In each tier of a control terminal block, one conductor joins two clamped wires of up to 2.5 mm² to any wire soldered on behind, and carries 6 A; 1,920,000 are needed a year. Measured back from the tier's face, a spring clamp's front leg stands at 7 mm with two windows 2.0 mm wide, centred 2.3 mm either side of the middle, through which the conductor must reach so that each window pulls its wire down on it. A plastic wall from 20.75 to 22.15 mm holds it in a slot that tapers from 1.08 to 0.92 mm in height across the block; a rib as thick as the wall stands 3 mm up from the slot's closed end, 4.05 mm from the middle, and must stop the part moving when wires are pushed or pulled.

Nearly two million a year calls for a flat blank with no bends, stamped from 1 mm copper strip. That thickness wedges in the tapering slot, so the part needs no fastener.

Two tongues, 1.8 mm wide and 2.8 mm long, pass through the clamp's windows with 0.1 mm each side. They start 6 mm behind the face, so they stand through the clamp's leg. At 6 A a tongue carries 3.3 A/mm², the highest in the part.

Behind the tongues the bar is 8.1 mm wide. A notch 3 by 1.4 mm in one edge sits over the rib and takes the wires' push and pull, which friction in the slot alone might not. The bar ends 2.85 mm behind the wall, which leaves a land for soldering. Tin plating suits both the solder and the clamped wires.

CAD program (build123d, mm):

```python
"""Terminal bar."""

import math
from build123d import *

CUT = Mode.SUBTRACT
WIRE_X = 2.3
CLAMP_T, CLAMP_HALF, CLAMP_U, CLAMP_WINDOW = 0.5, 4.05, (7, 20.25), (2, 2.6)  # a cage clamp's front and rear, behind its tier's face
CLAMP_SEAT, CLAMP_WALL = CLAMP_U[1] + CLAMP_T, 1.4  # the wall behind it
TERMINAL_BAR_U, TERMINAL_BAR_V, TERMINAL_BAR_NOTCH = (6, 25), (7.8, 8.8), 3


def face_of(edges):
    face = Face(Wire(edges))
    return Sketch([face if face.normal_at().Z > 0 else -face])


def outline(*corners):
    """A closed outline through corners (u, v) or (u, v, radius)."""
    ends = []
    for k, corner in enumerate(corners):
        before, here, after = (Vector(*corners[(k + i) % len(corners)][:2]) for i in (-1, 0, 1))
        if len(corner) < 3 or not corner[2]:
            ends.append((here, None, here))
            continue
        a, b = (before - here).normalized(), (after - here).normalized()
        half = math.radians(a.get_angle(b)) / 2
        run = corner[2] / math.tan(half)
        ends.append((here + a * run, here + (a + b).normalized() * corner[2] * (1 / math.sin(half) - 1), here + b * run))
    edges = []
    for (start, middle, end), (following, _, _) in zip(ends, ends[1:] + ends[:1]):
        if middle is not None:
            edges.append(Edge.make_three_point_arc(start, middle, end))
        if (following - end).length > 1e-6:
            edges.append(Edge.make_line(end, following))
    return face_of(edges)


def symmetric(*right_half):
    """An outline from its right half, listed from the bottom up."""
    return outline(*right_half, *[(-c[0], *c[1:]) for c in reversed(right_half) if c[0]])


def rect(u0, u1, v0, v1, radius=0):
    return outline((u0, v0, radius), (u1, v0, radius), (u1, v1, radius), (u0, v1, radius))


def pad(plane, sketch, amount, mode, draft, blend, corners):
    way = plane.z_dir * math.copysign(1, amount)
    faces = [face if amount > 0 else -face for face in (plane * sketch).faces()]
    prisms = extrude(Sketch(faces), abs(amount), dir=way, mode=Mode.PRIVATE if draft or blend else mode).solids()
    if draft:
        prisms = [prism.draft([face for face in prism.faces() if abs(face.normal_at().dot(way)) < 0.5], Plane(plane.origin, z_dir=way), draft) for prism in prisms]
    if corners:
        prisms = [prism.fillet(corners, [edge for edge in prism.edges() if abs((edge % 0.5).dot(way)) > 0.5]) for prism in prisms]
    if blend:
        prisms = [prism.fillet(blend, prism.faces().sort_by(Axis(plane.origin, way))[-1].edges()) for prism in prisms]
    if draft or blend:
        add(prisms, mode=mode)


def along_z(sketch, start, end, mode=Mode.ADD, draft=0, blend=0, corners=0):
    """Extrudes a sketch in (x, y)."""
    pad(Plane.XY.offset(start), sketch, end - start, mode, draft, blend, corners)


(tip, end), tongue = TERMINAL_BAR_U, CLAMP_WINDOW[0] / 2 - 0.1
inner, outer, root = WIRE_X - tongue, WIRE_X + tongue, tip + 2.8
with BuildPart() as bar:
    along_z(symmetric((inner, root), (inner, tip), (outer, tip), (outer, root), (CLAMP_HALF, root), (CLAMP_HALF, end)), *TERMINAL_BAR_V)
    along_z(rect(-CLAMP_HALF, TERMINAL_BAR_NOTCH - CLAMP_HALF, CLAMP_SEAT, CLAMP_SEAT + CLAMP_WALL), *TERMINAL_BAR_V, CUT)

result = bar.part
```
